A thin-walled steel control box on a transfer cart, open at the front with a mouth of 315 × 175 mm inside, needs a seat for its cover. The cover is a 370 × 230 mm sheet over a soft 3 mm gasket. Its eight M5 screws stand, from the centre, at 0 and ±174 mm along the top and bottom, 104 mm up and down, and at ±174 mm on the middle line. Frame rails leave 117 mm above the centre and 133 mm below. The joint must stay splash-tight after repeated opening, and the part is welded to the box. Make 50 a year.

The gasket seals only if its seat is flat and continuous, so I use a single frame cut from plate, not folded lips that would leave gaps at the corners. It is of mild steel, S235, to weld to the steel box.

The opening matches the mouth, 315 × 175 mm. The outside matches the cover, 370 × 230 mm, which fits between the frame rails with 2 mm to spare above. This leaves a band 27.5 mm wide, and about 13 mm of it lies unbroken inside the screw holes for the gasket.

At 5 mm the plate resists the pull of welding and of screws up to 174 mm apart better than box sheet would. The eight holes are 6.4 mm, for pressed-in M5 nuts, so the threads stand up to repeated opening. Laser cutting gives the outline, opening and holes in one setting.

CAD program (CadQuery, mm):

```python
"""Control rim."""

import cadquery as cq

SHEET, SHEET_R = 2.5, 2.5  # the box's sheet: thickness, inner bend radius
LID_R = 8
BOX_RIM_T = 5
CONTROL_BOX = (320, 180, 150)  # outside: length, height, depth
PANEL_L, PANEL_W, PANEL_SCREW, PANEL_SPANS = 370, 230, (174, 104), (2, 2)  # it overlaps its box all round, and passes between the end rails
CLINCH_HOLE = 6.4


def both(values):
    return sorted({s * v for v in values for s in (1, -1)})


def grid(xs, ys):
    return [(x, y) for x in xs for y in ys]


def round_lid(reaches, spans):
    """Places of the screws along the four edges of a lid."""
    xs, ys = ([reach * (2 * k / count - 1) for k in range(count + 1)] for reach, count in zip(reaches, spans))
    return grid(xs, both(ys[:1])) + grid(both(xs[:1]), ys[1:-1])


PANEL_HOLES = round_lid(PANEL_SCREW, PANEL_SPANS)


def box_mouth(box):
    return (
        cq.Workplane("XY")
        .box(box[0] - 2 * SHEET, box[1] - 2 * SHEET, 2 * BOX_RIM_T)
        .edges("|Z")
        .fillet(SHEET_R)
    )


result = (
    cq.Workplane("XY")
    .box(PANEL_L, PANEL_W, BOX_RIM_T)
    .edges("|Z")
    .fillet(LID_R)
    .cut(box_mouth(CONTROL_BOX))
    .faces(">Z")
    .workplane(origin=(0, 0, 0))
    .pushPoints(PANEL_HOLES)
    .hole(CLINCH_HOLE)
)
```
